We need a cover for the fine face of a sintered filter disc, 64.2 mm across, in a vacuum line. It keeps the retainer and the user's pick off the mesh.

Cover and disc share a 64.5 mm counterbore; gas passes through a 62 mm opening below them. From above, a round wire ring presses on the cover along a circle 63.5 mm in diameter, with about 130 N. Taking the filter's face as zero, the wire can follow down to 0.25 mm and loses too much grip above 0.7 mm.

The disc spans the opening by itself. In reverse flow, though, its rim pushes up to 490 N through the cover into the wire. At least 40% of the area must stay open. No burrs or loose particles, please; it is washed, and baked at 150 °C. We need 1,500 a year.

Since the disc carries the pressure, the cover can be thin. I use 0.5 mm 304 sheet, which leaves the wire 0.25 mm to follow down if the stack is thin.

Square holes in straight rows suit a cluster tool on the turret punch, so no press tool is needed for this quantity. They are 1.4 mm wide at a pitch of 2 mm, with 0.2 mm corner radii. Each hole opens 1.93 of every 4 mm², or 48% of the pattern; with the rim, about 45% of the whole disc is open. The bars are 0.6 mm wide, just over the sheet's thickness, so they survive punching.

The outside is 64.2 mm, an easy drop into the counterbore. I leave out every hole that would come within 0.6 mm of the edge. The wire's 63.5 mm circle therefore lies on an unbroken rim, which passes the reverse load straight from disc to wire.

After punching, the sheet is brushed and electropolished to clear burrs that could cut the mesh.

The part in build123d (millimetres):

```python
"""Support grid."""

from math import hypot
from build123d import *

FILTER_D = 64.2
GRID_D, GRID_T = FILTER_D, 0.5
HOLE, PITCH = 1.4, 2
HOLE_R = 0.2
RIM = 0.6  # least metal outside the last holes: the wire bears on it


def grid_cells():
    """Column and row of each hole that lies whole inside the rim."""
    span = range(-int(GRID_D / 2 / PITCH), int(GRID_D / 2 / PITCH) + 1)
    corner = HOLE / 2 - HOLE_R
    return [(i, j) for j in span for i in span
            if hypot(abs(i) * PITCH + corner, abs(j) * PITCH + corner) + HOLE_R <= GRID_D / 2 - RIM]


with BuildSketch() as hole:
    RectangleRounded(HOLE, HOLE, HOLE_R)
holes = [Pos(i * PITCH, j * PITCH) * hole.wire() for i, j in grid_cells()]
with BuildPart() as grid:
    extrude(Face(Wire.make_circle(GRID_D / 2), holes), amount=GRID_T, clean=False)

result = grid.part
```
